The robot charges through two contacts at its rear, at 48 V and 10 A. Between them sits a key switch that frees the brakes. Design the body that holds all three.

It rests on a bracket, fixed by two M4 screws from below, 36 mm apart across the robot. The opening in the cover is 104 mm wide, and 43 mm deep along the robot. The centres of contacts and switch lie 12.5 mm above the bracket.

Each contact has a 15 mm head and a 6 mm threaded shank, 36 mm long, which must still take two nuts and a 1 mm ring terminal behind, 9.2 mm in all. Their centres are 68 mm apart. The switch has a 16 mm threaded body, 36 mm long, a 19 mm bezel and a 4 mm nut. The two contacts must stay insulated from each other and from the chassis. We build 300 a year.

The body is itself the insulator, so it is plastic. Acetal saws and taps cleanly and takes up little water. At 300 a year a sawn length of square bar with drilled holes is enough.

The bar is 25 mm square, which puts the centres 12.5 mm up with no machining of the faces. The contacts' shanks then stand out 11 mm behind, room for the 9.2 mm of nuts and terminal. The switch has 11 mm left for its nut.

A length of 90 mm covers both contact heads, with 3.5 mm beyond each, and fits the 104 mm opening. Between a head and the switch's bezel lie 17 mm of plastic.

The holes are 6.2 mm for the contacts and 16.5 for the switch, which leaves 4.25 mm above and below it. The two M4 threads, 12 mm deep, come up between the holes, nearly 8 mm from the switch's.

CAD program (CadQuery, mm):

```python
"""Charging block."""

import math
import cadquery as cq

CAMERA = (25, 90, 25)
CAMERA_BOLTS = 36
RELEASE_HOLE = 16.5
CONTACT_Y = 34
CONTACT_HOLE = 6.2
BLOCK_TAP = (4, 12)
PITCH = {3: 0.5, 4: 0.7, 5: 0.8, 6: 1, 8: 1.25, 10: 1.5, 16: 2}
SIDES = (1, -1)  # left and right, or front and rear


def circle_of(d, angles, at=(0, 0)):
    """Points on a bolt circle."""
    return [(at[0] + d / 2 * math.cos(math.radians(a)), at[1] + d / 2 * math.sin(math.radians(a))) for a in angles]


def blind_taps(places, d, depth):
    """Tapped holes down from these places in the open part, drilled three pitches deeper."""
    return places.cboreHole(d - PITCH[d], d, depth, depth + 3 * PITCH[d])


cross_holes = (
    cq.Workplane("YZ", origin=(0, 0, CAMERA[2] / 2))
    .pushPoints([(s * CONTACT_Y, 0) for s in SIDES])
    .circle(CONTACT_HOLE / 2)
    .extrude(CAMERA[0] / 2, both=True)
    .pushPoints([(0, 0)])
    .circle(RELEASE_HOLE / 2)
    .extrude(CAMERA[0] / 2, both=True)
)

block = cq.Workplane("XY").box(*CAMERA, centered=(True, True, False)).cut(cross_holes)
block = blind_taps(
    block.faces("<Z").workplane(origin=(0, 0, 0)).pushPoints(circle_of(CAMERA_BOLTS, (90, 270))),
    *BLOCK_TAP,
)

result = block
```
